In a toy robot's pelvis this part makes the two unpowered thighs swing in opposition, up to 15° each way. It turns about an upright axis in two ribs with 8.2 mm bores; the ribs are 1.6 mm thick and 4.8 mm apart, centred on the datum plane. Each thigh has a slot 10.2 mm wide fore and aft and 7.6 mm high, 28.5 mm to the side of the axis; its middle is 20.6 mm below the hip axis, which lies 20 mm above the datum plane. Between axis and slot the part passes a window in the pelvis wall, at 19.6 to 27 mm, which is 20.4 mm wide and 5.8 mm high at its middle, 4.7 mm at its ends. When a child pushes both feet the same way, each thigh loads it with 140 N in that direction. It runs dry; 60,000 a year.

Both thighs can push the same way, so the part is a beam held in the middle and loaded with 140 N at each end. Acetal slides well without grease and takes the load; moulding forms pivot, arms and ends in one piece.

The ends are 10 mm balls, because the thighs tilt as the rocker turns and a square end would bind. They are flatted to 3.8 mm, which leaves them room to shift up and down in the slots.

The arms taper from 22 mm at the hub to 8.4 mm at the neck, which keeps the bending stress nearly even. Its peak is about 5 mm in from the neck: 6 x 140 x 10 / (3.8 x 11.3²) = 17 MPa.

Two 8 mm pivots share 280 N; on 1.6 mm ribs that is 140/(8 x 1.6) = 11 MPa. A 4.4 mm hole cores the hub.

The model, in build123d:

```python
"""Rocker. Its flatted ball ends sit in the thighs, so that one leg goes back as far as the other goes forward."""

import math
from bisect import bisect
from functools import cache
from itertools import accumulate
from build123d import *

WALL = 1.8
DRAFT = 1
SKIN_DRAFT = 1.5
RIB_DRAFT = 0.6
SHUT_DRAFT = 3
CORNER, ROOT = 0.9, 0.5  # radius of an inside corner between walls, and at the root of a rib or a journal
PAST = 12  # how far a spigot may reach across a parting
DEEPEST = 64  # higher than any half shell


def corners(outline):
    return [p for item in outline for p in (item if isinstance(item, list) else [item])]


def mapped(outline, change):
    return [[change(p) for p in item] if isinstance(item, list) else change(item) for item in outline]


def flipped(outline):
    """The outline's mirror image across a = 0."""
    return mapped(outline, lambda p: (-p[0], p[1]))


def backwards(run):
    return [item[::-1] if isinstance(item, list) else item for item in run[::-1]]


def symmetric(half):
    return half + backwards(flipped([p for p in half if isinstance(p, list) or p[0]]))


def rect(a0, a1, b0, b1):
    return [(a0, b0), (a1, b0), (a1, b1), (a0, b1)]


ROCKER_ARM = 28.5
ROCKER_BALL = 10
ROCKER_NECK = 8.4
ROCKER_HUB = 22
ROCKER_PIVOT = 8
ROCKER_T = 3.8


def bow(r, start, end, at=(0, 0)):
    """Part of an outline: an arc between two angles."""
    points = [polar(r, start + (end - start) * k / 6, at) for k in range(7)]
    return [points[0], points[1:-1], points[-1]]


def polar(r, degrees, at=(0, 0)):
    return at[0] + r * math.cos(math.radians(degrees)), at[1] + r * math.sin(math.radians(degrees))


def slope(degrees):
    return math.tan(math.radians(degrees))


def inset(outline, by):
    """The outline with every side moved inward by that much."""
    ring = corners(outline)
    hand = math.copysign(1, sum(p[0] * q[1] - q[0] * p[1] for p, q in zip(ring, ring[1:] + ring[:1])))
    moved = {}
    for before, p, after in zip(ring[-1:] + ring, ring, ring[1:] + ring[:1]):
        u, v = (Vector(a[1] - b[1], b[0] - a[0]).normalized() for a, b in ((before, p), (p, after)))
        shift = (u + v) * (hand * by / (1 + u.dot(v)))
        moved[p] = p[0] + shift.X, p[1] + shift.Y
    return mapped(outline, moved.get)


def drawn(outline, place):
    """The outline as a closed wire, each point where place puts it."""
    points, edges = mapped(outline + outline[:1], lambda p: place(*p)), []
    if len(outline) == 1:
        return Wire([Edge.make_spline(points[0], periodic=True)])
    for k, item in enumerate(points[1:], 1):
        if isinstance(item, list):
            edges.append(Edge.make_spline([points[k - 1], *item, points[k + 1]]))
        elif not isinstance(points[k - 1], list):
            edges.append(Edge.make_line(points[k - 1], item))
    return Wire(edges)


def section_of(profile, place):
    """The profile as a face. A corner that has a third number is rounded by that radius."""
    face = Face(drawn(mapped(profile, lambda p: p[:2]), place))
    for a, b, radius in (p for p in corners(profile) if len(p) > 2):
        face = face.fillet_2d(radius, face.vertices().sort_by_distance(place(a, b))[:1])
    return face


def smoothed(rows, count=160):
    """Close rows on curves that pass through the given ones and never overshoot them."""
    steps = [math.hypot(q[0] - p[0], max(abs(v - u) for u, v in zip(p[1:4], q[1:4]))) for p, q in zip(rows, rows[1:])]
    rates = [[(v - u) / h for u, v in zip(p, q)] for p, q, h in zip(rows, rows[1:], steps)]
    slopes = [rates[0], *([2 * u * v / (u + v) if u * v > 0 else 0 for u, v in zip(p, q)] for p, q in zip(rates, rates[1:])), rates[-1]]
    out = []
    for i in range(count + 1):
        s, k = i * sum(steps) / count, 0
        while k < len(steps) - 1 and s > steps[k]:
            s, k = s - steps[k], k + 1
        t, h = s / steps[k], steps[k]
        out.append([(1 + 2 * t) * (1 - t) ** 2 * u + t * (1 - t) ** 2 * h * du + t * t * (3 - 2 * t) * v + t * t * (t - 1) * h * dv
                    for u, v, du, dv in zip(rows[k], rows[k + 1], slopes[k], slopes[k + 1])])
    return out


def grown(rows, by, count=16):
    """Evenly spaced rows of the surface that lies so far outside the rows' own (inside, if negative)."""
    fine = smoothed(rows)
    levels = [row[0] for row in fine]

    def value(column, b):
        k = min(max(bisect(levels, b), 1), len(fine) - 1)
        t = min(max((b - levels[k - 1]) / (levels[k] - levels[k - 1]), 0), 1)
        return fine[k - 1][column] * (1 - t) + fine[k][column] * t

    def rolled(column, way, b):
        reach = [way * value(column, b + by * math.sin(t / 8)) + by * math.cos(t / 8) for t in range(-12, 13)]
        return way * (max(reach) if by > 0 else min(reach))

    first, last = levels[0] - by, levels[-1] + by
    spots = [first + (b - levels[0]) * (last - first) / (levels[-1] - levels[0]) for b in levels]
    out = [(b, rolled(1, -1, b), rolled(2, 1, b), rolled(3, 1, b), value(4, b)) for b in spots]
    run = [0, *accumulate(math.dist(p[:4], q[:4]) for p, q in zip(out, out[1:]))]
    picks = [(min(bisect(run, s), len(run) - 1), s) for s in (run[-1] * k / count for k in range(count + 1))]
    return [[u + (v - u) * (s - run[k - 1]) / (run[k] - run[k - 1]) for u, v in zip(out[k - 1], out[k])] for k, s in picks]


def arch(a0, a1, high, fullness, lean):
    """Thirteen evenly spaced points (a, h) over half a section, whose flanks lean inward."""
    middle, half = (a0 + a1) / 2, (a1 - a0) / 2
    fine = []
    for k in range(201):
        c, rise = math.cos(k * math.pi / 200), abs(math.sin(k * math.pi / 200)) ** (2 / fullness) * (0 < k < 200)
        fine.append((middle + (half - min(lean * high, half / 2) * rise) * math.copysign(abs(c) ** (2 / fullness), c), high * rise))
    run = [0, *accumulate(math.dist(p, q) for p, q in zip(fine, fine[1:]))]
    picks = [(min(bisect(run, s), 200), s) for s in (run[-1] * k / 12 for k in range(13))]
    return [tuple(u + (v - u) * (s - run[k - 1]) / (run[k] - run[k - 1]) for u, v in zip(fine[k - 1], fine[k])) for k, s in picks], run[-1] / 12


class Side:
    """One side of a parting plane. Places are (a, b) in the plane and the height h above it, toward the mould's cavity."""

    def __init__(self, plane, way=1):
        self.plane, self.way, self.pull = plane, way, plane.z_dir * way

    def at(self, a, b, h=0):
        return self.plane.origin + self.plane.x_dir * a + self.plane.y_dir * b + self.pull * h

    def tilted(self, origin, degrees):
        """The same side, measured from another origin and along turned axes."""
        return Side(Plane(self.at(*origin), self.at(*polar(1, degrees)) - self.at(0, 0), self.plane.z_dir), self.way)

    def loft(self, *levels):
        """Straight faces between outlines, each given as (h, outline)."""
        return Solid.make_loft([drawn(outline, lambda a, b: self.at(a, b, h)) for h, outline in levels], ruled=True)

    def prism(self, outline, h0, h1, draft=DRAFT, true_at=None):
        """An outline drawn up from h0 to h1. It narrows on the way, or widens if the draft is negative."""
        level = h0 if true_at is None else true_at
        return self.loft(*((h, inset(outline, (h - level) * slope(draft))) for h in (h0, h1)))

    def notch(self, outline, high, draft=DRAFT):
        """An opening that runs out into the parting."""
        return self.prism(outline, -1, high, draft, true_at=0)

    def rib(self, outline, h0, h1=DEEPEST):
        """A rib that stands on the shell's inside and ends at h0."""
        return self.prism(outline, h0, h1, -RIB_DRAFT)

    def post(self, at, d, h0, h1, draft=DRAFT):
        """A round of diameter d at h0."""
        base = Plane(self.at(*at, h0), self.plane.x_dir * 0.6 + self.plane.y_dir * 0.8, self.pull)
        return Solid.make_cone(d / 2, d / 2 - (h1 - h0) * slope(draft), h1 - h0, base) if draft else Solid.make_cylinder(d / 2, h1 - h0, base)

    def lathe(self, at, profile):
        """A profile of (radius, h) turned about the pull."""
        return Solid.revolve(section_of(profile, lambda r, h: self.at(*polar(r, 53, at), h)), 360, Axis(self.at(*at), self.pull))

    def journal(self, profile):
        """A profile of (radius, b) turned about the b axis, which lies in the parting."""
        return Solid.revolve(section_of(profile, lambda r, b: self.at(0, b, -r)), 360, Axis(self.at(0, 0), self.plane.y_dir))

    def band(self, profile, stations, draft=3):
        """A profile of (a, h) drawn along b through stations (b, shift in a); its two flanks lean together."""
        leans = [slope(draft), *[0] * (len(stations) - 2), -slope(draft)]
        return Solid.make_loft([section_of(profile, lambda a, h: self.at(a + shift, b + lean * h, h)).outer_wire() for (b, shift), lean in zip(stations, leans)], ruled=True)

    def hull(self, points):
        return ConvexPolyhedron([tuple(self.at(*p)) for p in points], align=Align.NONE, mode=Mode.PRIVATE).solid()

    def rounded(self, solid, radius=CORNER):
        """The solid with all its edges rounded but those of its foot, which looks toward the parting."""
        foot = solid.faces().sort_by(Axis(self.at(0, 0), self.pull))[0]
        return solid.fillet(radius, solid.edges() - foot.edges())

    def softened(self, prism, radius=ROOT):
        """The prism with its edges along the pull rounded."""
        return prism.fillet(radius, prism.edges().filter_by(lambda edge: abs((edge % 0.5).dot(self.pull)) > 0.9))

    def coved(self, room):
        """The room in a shell, rounded where its wall meets the flat end at its least b."""
        end = room.faces().sort_by(Axis(self.at(0, 0), self.plane.y_dir))[0]
        return room.fillet(CORNER, end.edges().sort_by(SortBy.LENGTH)[-1:])

    def shut_off(self, core, b0=-400, b1=400, half=400):
        """The part of a core that stands out through an opening, cut off at a slant, on which the cavity shuts."""
        return core & self.prism(rect(-half, half, b0, b1), -40, 40, SHUT_DRAFT, true_at=0)

    def beyond(self):
        """All that lies on the other side of the parting."""
        return self.prism(rect(-500, 500, -500, 500), -100, 0, 0)

    def footing(self):
        """Stock for the spigots and bosses that reach across the parting."""
        return self.prism(rect(-400, 400, -400, 400), -PAST, -0.3, 0)

    def arches(self, rows, by, sunk):
        rows = grown([(r[0], r[1], r[2], r[3 if self.way > 0 else 4], r[5]) for r in rows], by)
        for b, a0, a1, high, fullness in rows:
            shear = slope(SKIN_DRAFT) * bool(sunk) * (1 - 2 * (b - rows[0][0]) / (rows[-1][0] - rows[0][0]))
            lean = slope(SKIN_DRAFT * max(1, fullness - 4))  # square sections need more draft
            points, step = arch(a0, a1, high + sunk, fullness, lean)
            ways = [(self.at(-lean, up * shear, up) - self.at(0, 0)) * step for up in (1, -1)]
            yield Edge.make_spline([self.at(a, b + shear * (h - sunk), h - sunk) for a, h in points], ways, parameters=list(range(13)), scale=False)

    @cache
    def body(self, rows, by=0):
        """This side's half of the smooth solid through the rows, grown by so much."""
        sunk = 0.6 - by / 20
        return Solid.make_loft([Wire([edge, Edge.make_line(edge @ 1, edge @ 0)]) for edge in self.arches(rows, by, sunk)])

    def whole(self, rows, by=0):
        """Both halves of that solid as one."""
        other = Side(self.plane, -self.way)
        return Solid.make_loft([Wire(pair) for pair in zip(self.arches(rows, by, 0), other.arches(rows, by, 0))])

    def panel(self, rows, outline, rise, true_at, draft=3):
        """A patch of the body's surface, raised by so much."""
        return self.body(rows, rise) & self.prism(outline, -2, DEEPEST, draft, true_at)

    def backing(self, rows, outline, rise, true_at, draft=3):
        """The room behind such a patch, which keeps the wall even."""
        return self.panel(rows, inset(outline, WALL), rise - WALL, true_at, draft)

    def dent(self, rows, outline, floor, true_at, draft=2):
        """What is taken away to sink a patch down to a surface that lies so far outside the body's."""
        return self.prism(outline, max(true_at - 16, -2), true_at + 16, -draft, true_at) - self.body(rows, floor)

    def facing(self, at, degrees):
        """A side that stands across this one at that place and is pulled along the parting; its b is this side's h."""
        pull = self.at(*polar(1, degrees)) - self.at(0, 0)
        return Side(Plane(self.at(*at), self.pull.cross(pull), pull))

    def seat(self, at, h):
        """Where a screw or pin stands, with its head toward the cavity."""
        return Location(Plane(self.at(*at, h), self.plane.x_dir, self.pull))

    def depth(self, solid, at):
        """How high the solid stands over that place."""
        return max((point - self.at(*at)).dot(self.pull) for point, _ in solid.find_intersection_points(Axis(self.at(*at), self.pull)))


def sides(plane):
    return Side(plane, 1), Side(plane, -1)


def level(z):
    return Plane.XY.offset(z)


r, neck, pivot = ROCKER_BALL / 2, ROCKER_NECK / 2, ROCKER_PIVOT / 2
with BuildPart() as rocker:
    for side in sides(level(0)):
        add(side.prism(symmetric([(0, -ROCKER_HUB / 2), (ROCKER_ARM - r, -neck), (ROCKER_ARM - r, neck), (0, ROCKER_HUB / 2)]), 0, ROCKER_T / 2 + 0.05))
        add(side.lathe((0, 0), [(0, 0), (pivot + 1.8, 0), (pivot + 1.7, 2.2), (pivot, 2.2), (pivot, 4.2), (pivot - 0.4, 4.6), (0, 4.6)]))
    end = [(0, ROCKER_ARM - r - 1), (neck - 0.1, ROCKER_ARM - r - 1), *bow(r, -math.degrees(math.acos((neck - 0.1) / r)), 75, (0, ROCKER_ARM)), (0, ROCKER_ARM + r - 0.1)]
    flats = side.prism(rect(-40, 40, -9, 9), -ROCKER_T / 2, ROCKER_T / 2, 0)
    add([side.tilted((0, 0), 90 * way).journal(end) & flats for way in (1, -1)])
    add([side.post((0, 0), ROCKER_PIVOT - 2 * WALL, 0, 5, -DRAFT) for side in sides(level(0))], mode=Mode.SUBTRACT)

result = rocker.part
```
